A crawler's wheel is driven through a hexagon that sits on its 5 mm shaft. Distances are from the axis of the 2 mm cross pin, 12 mm long, that drives the hexagon from the shaft. The wheel's socket is 12.1 mm across flats with 1.05 mm corner radii; it reaches from 1.2 mm inboard to its floor 2.8 mm outboard, where the wheel nut clamps it. Inboard, the shaft's bearing ends at 2.9 mm and needs 0.3 mm of end play. Its inner ring, 6.4 mm across, turns with the shaft, while its 12.6 mm flange stands still. A jammed wheel brings 2.2 N m. Dust is everywhere, and 80 pieces a year are needed.

The part starts as hexagon bar, 12 mm across flats, so only the ends, corners and holes need work. Aluminium 6061-T6 carries the load: 2.2 N m at a mean radius of 4.25 mm puts 260 N on each half of the pin, or 37 MPa on the hole's wall.

The piece is 5.4 mm long. Its outer face meets the socket's floor, and its inner face stops 0.3 mm short of the bearing. The last 0.5 mm there is turned down to a 6.4 mm collar. It can touch only the inner ring, and the full hexagon stays at least 0.5 mm away from the fixed flange.

The corners are turned to 13.4 mm, because sharp ones would foul the socket's radii. The pin crosses from flat to flat and is as long as the hexagon is wide, so the wheel's socket shuts it in.

CAD program (build123d, mm):

```python
"""Wheel hex. z points outboard from the middle of the tyre, which lies 0.3 mm outboard of the cross pin's axis."""

from functools import cache
from build123d import *

MF115 = (5, 11, 4, 12.6, 0.8, 6.4)
PIN_D = 2
RUNNING = 0.03
HEX_AF = 12
HEX_CORNERS = 13.4
HEX_FROM = -2.9
HEX_TO = 2.5
HEX_PIN = -0.3
STANDING = (Align.CENTER, Align.CENTER, Align.MIN)
CUT = Mode.SUBTRACT


def peg(d, start, end, mode=Mode.ADD):
    """A cylinder, or a hole, from one point to another."""
    way = Vector(end) - Vector(start)
    with Locations(Plane(start, z_dir=way)):
        Cylinder(d / 2, way.length, align=STANDING, mode=mode)


def section(points, plane=Plane.XZ):
    """A closed outline through (r, z); a third number is the radius of an arc that ends there, positive when it bulges outward."""
    with BuildSketch(plane) as outline:
        with BuildLine():
            for a, b in zip(points, points[1:] + points[:1]):
                RadiusArc(a[:2], b[:2], -b[2]) if len(b) > 2 else Line(a[:2], b)
        make_face()
    return outline.sketch


def turned(outside, inside=None):
    """The half section of a turned piece; both contours are listed with z rising."""
    return section(outside + (inside[::-1] if inside else [(0, outside[-1][1]), (0, outside[0][1])]))


def steps(start, *lands, lead=0.2):
    """The contour of a stepped shaft from its (diameter, end) lands, with both ends chamfered."""
    points = []
    for d, end in lands:
        points += [(d / 2, start), (d / 2, end)]
        start = end
    (r0, z0), (r1, z1) = points[0], points[-1]
    return [(r0 - lead, z0), (r0, z0 + lead), *points[1:-1], (r1, z1 - lead), (r1 - lead, z1)]


def bore(d, start, end):
    return [(d / 2, start), (d / 2, end)]


def cross_hole(d, z):
    peg(d, (-HEX_AF, 0, z), (HEX_AF, 0, z), CUT)


WHEEL_HEX = steps(HEX_FROM, (MF115[5], HEX_FROM + 0.5), (HEX_CORNERS, HEX_TO), lead=0.15)


@cache
def make_wheel_hex():
    with BuildPart() as hexagon:
        revolve(turned(WHEEL_HEX, bore(MF115[0] + RUNNING, HEX_FROM, HEX_TO)), Axis.Z)
        with BuildSketch():
            RegularPolygon(HEX_AF / 2, 6, major_radius=False, rotation=30)
        extrude(amount=HEX_AF, both=True, mode=Mode.INTERSECT)
        cross_hole(PIN_D + RUNNING, HEX_PIN)
    return hexagon.part


result = make_wheel_hex()
```
